The printed nylon thigh shell of a wearable chair hangs on a metal plate outside it, and this hidden piece gives the plate's screws a firm hold inside the shell's flat flank. From the knee axis (back, up), the plate has two M5 screws at (-11, 183.5) and (-11, 218.5) and six M4 screws at -25 and 3 back, each at 166, 201 and 236 up; the flank wall is 10 mm thick at 32 mm forward and 15 mm at 10 mm back, and a 2 mm skin must stay outside. In that skin a steel ring, 10 mm across and 2 mm thick, surrounds each screw, so that the plate is clamped on steel and not on nylon. The seat's 414 N acts backward, square to the thigh, 290 mm up and 70 mm to the side of this piece. Ten are needed a year, for indoor use.

Screws in nylon would creep loose, so all eight go into one steel strip that spreads their load over the shell. I laser cut it from 5 mm S235, tap it, and plate it with zinc.

The strip is 42 x 88 mm. That puts at least 7 mm between every M4 centre and the edge. With 5 mm of thickness and the 2 mm skin it still fits the wall's 10 mm front part.

The sideways offset matters most: 414 × 0.07 = 29 N m tries to peel one row of screws out. The M4 rows are 28 mm apart, so three screws share 29,000 / 28 = 1,035 N, or 345 N each. Even five turns of thread in steel hold that easily.

The corners have a 4 mm radius. The outline is otherwise plain, so the strip can slide into a straight slot and be bonded there.

CAD program (CadQuery, mm):

```python
"""Outer thigh strip."""

import cadquery as cq

STRIP = 5
OUTER_THIGH_SCREWS = [(-11, 183.5), (-11, 218.5)]
OUTER_THIGH_SINKS = [(u, v) for u in (-25, 3) for v in (166, 201, 236)]
THIGH_STRIP = (-32, 10, 158, 246)  # u0, u1, v0, v1

u0, u1, v0, v1 = THIGH_STRIP

result = (
    cq.Workplane("XY")
    .box(u1 - u0, v1 - v0, STRIP, centered=False)
    .translate((u0, v0, 0))
    .edges("|Z")
    .fillet(4)
    .cut(cq.Workplane("XY").pushPoints(OUTER_THIGH_SCREWS).circle(5 / 2).extrude(STRIP))
    .cut(cq.Workplane("XY").pushPoints(OUTER_THIGH_SINKS).circle(4 / 2).extrude(STRIP))
)
```
